We need a cover for the gear case on a robot vacuum's right wheel arm. It keeps grease in and hair out, and supports what ends at it. Positions are in mm ahead of and above the wheel's axle; heights are outboard from the case's rim.

- Rim: circles of radius 21.4 round the axle and 15.4 round (56.8, 10), joined by tangents.
- Bosses for 2.2 screws: (-14.2, 16.9), (-5.7, -21.3), (66.7, 22.7).
- Gear pins, 2 across: (22.1, 3.9) and (42.1, 7.4), ending at 1.6. They must not creep out.
- The gear on the second pin ends 0.5 below the rim, with 0.2 free at its other end, and has a gate mark on its face.
- Spring stud, 4.2 across at its root and 4.0 at its end: (57, 31), ending at 1.5. It is pulled rearward with 13 N and needs its end held.
- Pivot pin, 3 across, passes through at (57, -7.5).
- The wheel's hood leaves 3.3 outboard.

60,000 a year.

A flat ABS plate, 1.8 mm thick, follows the rim and overlaps it by 0.1 mm. Its inside is flat but for one low ring, so it moulds in two plates without slides. Countersunk screws keep their heads within its thickness.

The gear pins end in blind holes. They stand almost as high as the plate is thick, so a low boss over each leaves 1 mm of plastic above the hole, and the pins are shut in between case and lid.

A ring 0.3 mm high round the second pin meets the gear's hub inside its gate mark and leaves 0.2 mm to it. With the 0.2 mm at the gear's other end, that makes 0.4 mm of end play.

The plate runs up in a tongue to the spring stud, whose end sits in a 4.3 mm hole. The end can lean 0.15 mm before the hole bears it; from there the stud is held at both ends instead of bending further out of the case. A 4.1 mm hole would cut that play to 0.05 mm.

Round the pivot hole a 1.1 mm collar brings the height to 2.9 mm. That is the highest point, and 0.4 mm remains to the hood.

The part in CadQuery (millimetres):

```python
"""Right gear lid.

x is forward from the robot's middle, y up from the floor, and z outboard from the gear case's inboard face.
The wheel's axle lies at x = -5, y = 35, and the case's rim at z = 11.2.
"""

import math
import cadquery as cq

THIN = 1.8
CLEAR_S = 2.5
SINK_D = 4.3
AXLE = (-5, 35)
PIVOT = (52, 27.5)
WHEEL_STAGES = [(0.5, 12, 48), (0.7, 12, 46), (0.8, 12, 44)]  # module, pinion, wheel
TRAIN_SLOPE = 10
CASE_DEPTH = 11.2
CASE_R = (19.6, 13.6)  # inside, round the axle and the motor
GEAR_PIN_Z = (-3.2, 12.8)  # the pins are shut in between case and lid
HORN = (52, 66)
STUD_D = 4.2
THRUST = 0.3  # height of the ring round the pin at GEAR_1, which keeps that gear's gate mark off the lid


def polar(r, degrees, centre=(0, 0)):
    return centre[0] + r * math.cos(math.radians(degrees)), centre[1] + r * math.sin(math.radians(degrees))


def centres(stage):
    return stage[0] * (stage[1] + stage[2]) / 2


GEAR_2 = polar(centres(WHEEL_STAGES[2]), TRAIN_SLOPE, AXLE)
GEAR_1 = polar(centres(WHEEL_STAGES[1]), TRAIN_SLOPE, GEAR_2)
WHEEL_MOTOR = polar(centres(WHEEL_STAGES[0]), TRAIN_SLOPE, GEAR_1)
CASE_EARS = [polar(CASE_R[0] + 2.5, 130, AXLE), polar(CASE_R[0] + 2.5, -105, AXLE), polar(CASE_R[1] + 2.5, 52, WHEEL_MOTOR)]


def level(z):
    return cq.Workplane("XY", origin=(0, 0, z))


def belt(circles, z, inset=0.0):
    """The outline that a string makes round circles (x, y, r), taken anticlockwise, at height z."""
    circles = [(x, y, r - inset) for x, y, r in circles]
    pairs = list(zip(circles, circles[1:] + circles[:1]))
    leave = [math.degrees(math.atan2(b[1] - a[1], b[0] - a[0]) - math.acos((a[2] - b[2]) / math.dist(a[:2], b[:2]))) for a, b in pairs]
    wire = level(z).moveTo(*polar(circles[0][2], leave[-1], circles[0]))
    for k, (a, b) in enumerate(pairs):
        sweep = (leave[k] - leave[k - 1]) % 360
        wire = wire.threePointArc(polar(a[2], leave[k - 1] + sweep / 2, a), polar(a[2], leave[k], a))
        wire = wire.lineTo(*polar(b[2], leave[k], b))
    return wire.close()


def case_outline():
    return [(*AXLE, CASE_R[0]), (*WHEEL_MOTOR, CASE_R[1])]


z0, z1 = CASE_DEPTH, CASE_DEPTH + THIN

# plate, with its ears and the horn's arm
lid = (
    belt(case_outline(), z0, -1.9).extrude(THIN)
    .union(belt([(HORN[0], HORN[1] - 13, 7), (*HORN, 4)], z0).extrude(THIN))
    .union(level(z0).pushPoints(CASE_EARS).circle(3).extrude(THIN))
    .union(level(z0).pushPoints([PIVOT]).circle(3.3).extrude(THIN))
)

# bosses, and the thrust ring
lid = (
    lid.union(level(z1).pushPoints([PIVOT]).circle(6.6 / 2).extrude(1.1))
    .union(level(z1).pushPoints([GEAR_1, GEAR_2]).circle(4.6 / 2).extrude(0.9, taper=5))
    .union(level(z0).pushPoints([GEAR_1]).circle(3.6 / 2).extrude(-THRUST))
)

# pivot, horn stud and blind gear pin holes
lid = (
    lid.copyWorkplane(level(z1 + 2)).pushPoints([PIVOT]).hole(3.2)
    .copyWorkplane(level(z1 + 1)).pushPoints([HORN]).hole(STUD_D + 0.1)
    .cut(level(z0 - 1).pushPoints([GEAR_1, GEAR_2]).circle(2.05 / 2).extrude(GEAR_PIN_Z[1] + 0.1 - (z0 - 1)))
)

# countersunk holes for 2.2 screws, heads 0.25 below the face
lid = (
    lid.cut(level(z1).pushPoints(CASE_EARS).circle(SINK_D / 2).extrude(-0.25))
    .copyWorkplane(level(z1 - 0.25)).pushPoints(CASE_EARS).cskHole(CLEAR_S, SINK_D, 90)
)

result = lid
```
